A 25 kg vacuum pump meets its chamber, and sometimes hangs from it, by this ISO-K160 flange. The standard fixes 180 mm outside, 12 mm thick, a 153 mm recess for the centring ring and a claw groove from 165 to 175 mm, 2 mm deep, in the back. Depths count from the sealing face. The centring ring reaches 2 mm in. Below it the flange must hold a removable screen, 152.6 mm across and 0.38 mm thick, under a spring ring of 1.5 mm wire. At the bottom it joins the casing permanently, in a socket 160.1 mm across whose floor is 31 mm down. Some users fit a collar flange with a retaining ring on the rim instead of claws. It sees high vacuum and 100 °C bakes. Output is 400 a year.

The gas wants the widest throat, so the recess's 153 mm bore runs on down the neck, and only a narrow ledge interrupts it. The neck is 160 mm outside, which leaves a 3.5 mm wall. Hanging 25 kg from it gives 250 N over 1,720 mm², about 0.15 MPa.

The ledge lies 7 mm down and closes to 150 mm, so it holds the screen by 1.3 mm all round. Just above the screen is a groove 1.7 mm wide and 154.5 mm across, which takes half the thickness of the spring wire. Ring and screen then stay well below the centring ring. The ledge's underside slopes back to the bore.

A round groove in the rim, 1.5 mm in radius, takes the collar's retaining ring. It is turned from 304 for welding, and passivated afterwards.

The part in OpenSCAD (millimetres):

```openscad
// Inlet flange.

$fn = 360;

NECK_D = 160;
NECK_H = 17;
WELD_SEAT = 2;

// ISO-K160, ISO 1609
ISO_D = 180;
ISO_T = 12;
ISO_RECESS = 153;
CLAW_IN = 165;
CLAW_OUT = 175;
CLAW_H = 2;
RIM_GROOVE = 3;

SCREEN_T = 0.38;
SCREEN_SUNK = 7;
SCREEN_LEDGE = 150;
RING_WIRE = 1.5;
RING_GROOVE = 1.7;

WELD_CHAMFER = 0.5;
NECK_FILLET = 1;
RIM_FILLET = 1.5;

foot = -ISO_T - NECK_H - WELD_SEAT;
wire = SCREEN_T - SCREEN_SUNK;
ledge = -SCREEN_SUNK;
eps = 0.01;

// Points of an arc about [x, z], from angle a0 to a1
function arc(x, z, r, a0, a1, steps = 16) =
    [for (i = [0 : steps]) let (a = a0 + (a1 - a0) * i / steps) [x + r * cos(a), z + r * sin(a)]];

// Half section of the flange, before its grooves
module section() {
    polygon(concat(
        [
            [ISO_RECESS / 2, foot],
            [NECK_D / 2 - WELD_CHAMFER, foot],
            [NECK_D / 2, foot + WELD_CHAMFER]
        ],
        arc(NECK_D / 2 + NECK_FILLET, -ISO_T - NECK_FILLET, NECK_FILLET, 180, 90),
        arc(ISO_D / 2 - RIM_FILLET, -ISO_T + RIM_FILLET, RIM_FILLET, -90, 0),
        arc(ISO_D / 2 - RIM_FILLET, -RIM_FILLET, RIM_FILLET, 0, 90),
        [
            [ISO_RECESS / 2, 0],
            [ISO_RECESS / 2, ledge],
            [SCREEN_LEDGE / 2, ledge],
            [SCREEN_LEDGE / 2, ledge - 1.5],
            [ISO_RECESS / 2, ledge - 3]
        ]
    ));
}

// Half section of a ring between two diameters and two heights
module ring(bore, outside, z0, z1) {
    translate([bore / 2, z0])
        square([(outside - bore) / 2, z1 - z0]);
}

rotate_extrude()
    difference() {
        section();
        ring(CLAW_IN, CLAW_OUT, -ISO_T - eps, CLAW_H - ISO_T);
        ring(SCREEN_LEDGE, ISO_RECESS + RING_WIRE, wire, wire + RING_GROOVE);
        translate([ISO_D / 2, -ISO_T / 2])
            circle(d = RIM_GROOVE, $fn = 64);  // for a collar flange's retaining ring
    }
```
